A lifting boom of 120 mm square tube with 5 mm walls is raised partly through a 30 mm thick steel block on its right wall, which an actuator pushes up with 10 kN, 103 mm to the right of the boom's middle. The block is 108 mm high at the wall, its top is flush with the boom's top and stays flat out to 121 mm from the middle; design the piece that ties the block's top to the boom's top, so that the side wall doesn't take the whole load. A cable tray on the boom's top begins 43 mm to the left of the middle, the boom works outdoors, and 300 pieces are needed a year.

The actuator pushes 43 mm outside the tube's wall, so the block tries to turn with 10 kN × 43 mm = 430 N m. Its upper end then presses toward the boom with about 4 kN, which a 5 mm side wall alone would take in bending. A flat strap across the joint passes that force into the boom's top wall instead.

It is 20 mm wide and 10 mm thick, so 4 kN puts only 20 MPa into it. A strap as wide as the block would leave a fillet weld no ledge to lie on; this one leaves 5 mm of the block's top on each side. To the right it ends 115 mm from the middle, which leaves 6 mm of the block's flat for the end weld. To the left it runs 98 mm across the boom's top, for long side welds, and stops 5 mm before the tray to leave room for the end weld. Laser-cut S355 plate needs no further work before welding.

CAD program (FreeCAD, mm):

```python
"""Saddle strap."""

import FreeCAD as App
import Part
from FreeCAD import Vector

LIFT_X = 103
BLOCK_T = 30

# leaves the fillet weld a ledge on the block
result = Part.makeBox(LIFT_X + 12 + 38, BLOCK_T - 10, 10, Vector(-LIFT_X - 12, 5 - BLOCK_T / 2, 0))
Part.show(result)
```
